- The sliding member of a telescopic lifting boom with 600 mm of stroke.
- It runs inside a square tube that is 108 mm clear.
- Positions are from this part's rear end.
- Rear slide pads: one on each side, travelling with this part, each held by a 20 mm spigot at 40 mm. Pad and shim are 3.8 mm thick with tubes of nominal size; shims are chosen at assembly until each pad has 0.2 mm of play.
- Front slide pads: fixed in the outer tube. They bear at 1,055 mm when retracted and at 455 mm when extended.
- The head's two side plates, 100 mm apart inside, join it from 1,102 mm forward. The part may run to 1,250 mm.
- Worst bending: 6.2 kNm at the front pads, fully extended, with pane and head.
- Rain and grit. 100 needed yearly.

Stock square tube gives four flat sliding faces without machining. In the 108 mm bore, 3.8 mm of pad and shim on each side leave room for the standard 100 mm size with 0.2 mm of play a side. Stock tube may be 0.8 mm over or under that size, and the outer tube's bore varies too, so the play is set with the shims. They are only 0.5 mm of the 3.8 mm: where the gap is under 3.5 mm, the shim is left out and the 3.3 mm pad is faced thinner until it has its play.

With a 6 mm wall its section modulus is about 62 cm³, so 6.2 kNm makes 100 MPa. S355 leaves a factor above three, which also covers jolts from driving.

I saw it to 1,200 mm. That gives the head's side plates 98 mm of overlap to weld along, and the tube weighs about 20 kg.

The only machining is one 20 mm hole in each wall, 40 mm from the rear end, reamed because the pads' spigots press into it. The holes do little harm there: the bending runs out at the rear pads. Fully extended, the two sets of pads still stand 415 mm apart.

CAD program (CadQuery, mm):

```python
"""Inner boom. z runs forward along it from the boom's pivot; the part's rear end lies at z = 370."""

import cadquery as cq

INNER = 100
INNER_U = (370, 1570)
BOOM_WALL = 6
REAR_PAD_U = 410


def box_tube(w, h, wall, z0, z1):
    """EN 10219 hollow section along z."""
    plane = cq.Workplane("XY", origin=(0, 0, z0))
    outer = plane.rect(w, h).extrude(z1 - z0).edges("|Z").fillet(2 * wall)
    inner = plane.rect(w - 2 * wall, h - 2 * wall).extrude(z1 - z0).edges("|Z").fillet(wall)
    return outer.cut(inner)


def cross_hole(plane, z, d):
    """A hole's cutter, through both walls that face along the plane's normal."""
    return cq.Workplane(plane, origin=(0, 0, z)).circle(d / 2).extrude(INNER, both=True)


result = (
    box_tube(INNER, INNER, BOOM_WALL, *INNER_U)
    .cut(cross_hole("YZ", REAR_PAD_U, 20))
    .cut(cross_hole("XZ", REAR_PAD_U, 20))
)
```
